A mower's rotor is lifted into its housing from below, through a 46 mm wide slot in each end wall. Afterwards the slots must be shut. Datum: the rotor's axis; x rearward, z up.

- The slot runs from the axis straight down to the wall's lower edge.
- A 42 mm collar on the rotor turns in the plane of this piece.
- A flange bearing, 117 mm square, sits outside it. Its M12 bolts form a 92 mm square, turned 9.7 degrees from x toward z.
- Below, a skid plate lies on the wall. Its top edge runs level from (60, −130) to (18, −130), then rises to (−45, −118); the bend between is rounded, R200.
- On one wall, 16 mm posts stand at (84, 59) and (102, −45).
- Stones leave the knives at up to 49 m/s.
- It must come off with the rotor, by hand tools. 600 a year, the same for both walls.

The bearing's four bolts already pass through this place, so they hold the cover as well. It is clamped between bearing and wall, needs no screws of its own, and comes off when the rotor does.

It is a flat 3 mm S235 plate, laser-cut. Being flat and without countersinks, it fits either wall. The bolt holes are 13.5 mm. The centre hole is 46 mm, which leaves 2 mm round the turning collar.

The lower edge follows the skid plate's top edge, 2 to 3 mm above it, with corners at (60, −127), (18, −127) and (−45, −116); the middle one is rounded R200, like the skid plate's bend. An edge straight from (60, −122) to (−45, −116) would leave a strip 46 mm wide and 5 to 10 mm high open across the slot, and stones up to about 9 mm thick could fly out through it at up to 49 m/s. The gap that stays lets the cover shift in its bolt holes; stones under 3 mm thick can still get out through it. At the sides the cover overlaps the slot by more than 20 mm. The bearing's flange and bolts hold it against stones from inside. The rear edge keeps over 10 mm from the posts. The corners are rounded.

The model, in build123d:

```python
"""Slot cover. The origin is on the rotor's axis; y is the brief's x, rearward, z is up, and the thickness runs along x."""

import math
from functools import cache
from build123d import *

CLEAR = {5: 5.5, 6: 6.6, 8: 9, 10: 11, 12: 13.5, 14: 15.5, 16: 17.5}
UCF = {205: (115, 66, None, 12, 7, 21, 10, 25, 52, 34.1, 14.3, 17, 33.7), 206: (108, 80, 83, 12, 14, 31, 18, 30, 62, 38.1, 15.9, 19, 39.7),
       207: (117, 90, 92, 14, 16, 34, 19, 35, 72, 42.9, 17.5, 20, 46.1), 208: (130, 100, 102, 16, 16, 36, 21, 40, 80, 49.2, 19, 21, 51.8)}
ROTOR = (-363, -62)
BELT_SLOPE = math.degrees(math.atan2(-ROTOR[1], -ROTOR[0]))
ROTOR_SLOT, DOUBLER_T = 46, 3  # the rotor goes in from below


def sin(degrees):
    return math.sin(math.radians(degrees))


def cos(degrees):
    return math.cos(math.radians(degrees))


def tan(degrees):
    return math.tan(math.radians(degrees))


def ring(count, d, start=0, at=(0, 0)):
    """Points on a pitch circle."""
    return [(at[0] + d / 2 * cos(start + 360 * k / count), at[1] + d / 2 * sin(start + 360 * k / count)) for k in range(count)]


def square(side, turn=0, at=(0, 0)):
    """A square of four bolts."""
    return ring(4, side * math.sqrt(2), 45 + turn, at)


def contour(points, closed=True):
    """A wire through corners (x, y) or (x, y, radius)."""
    spots, runs, edges = [Vector(*p[:2]) for p in points], [], []
    for k, (p, b) in enumerate(zip(points, spots)):
        if len(p) < 3 or not p[2]:
            runs.append((b, b))
            continue
        u, v = (spots[k - 1] - b).normalized(), (spots[(k + 1) % len(spots)] - b).normalized()
        half = u.get_angle(v) / 2
        runs.append((b + u * (p[2] / tan(half)), b + v * (p[2] / tan(half))))
        edges.append(Edge.make_three_point_arc(runs[-1][0], b + (u + v).normalized() * (p[2] / sin(half) - p[2]), runs[-1][1]))
    edges += [Edge.make_line(a[1], b[0]) for a, b in zip(runs, runs[1:] + runs[:closed]) if (a[1] - b[0]).length > 1e-6]
    return Wire(edges)


def outline(points):
    face = Face(contour(points))
    return face if face.normal_at().Z > 0 else -face


def holes(d, points):
    """Round holes in the sketch that is open."""
    with Locations(*points):
        Circle(d / 2, mode=Mode.SUBTRACT)


@cache
def make_slot_cover():
    with BuildPart() as cover:
        with BuildSketch(Plane.YZ):
            add(outline([(-72, 52, 10), (52, 74, 10), (76, -60, 30), (60, -127, 5), (18, -127, 200), (-45, -116, 5)]))  # the lower edge follows the skid plate
            holes(ROTOR_SLOT, [(0, 0)])
            holes(CLEAR[12], square(UCF[207][2], BELT_SLOPE))
        extrude(amount=DOUBLER_T)
    return cover.part


result = make_slot_cover()
```
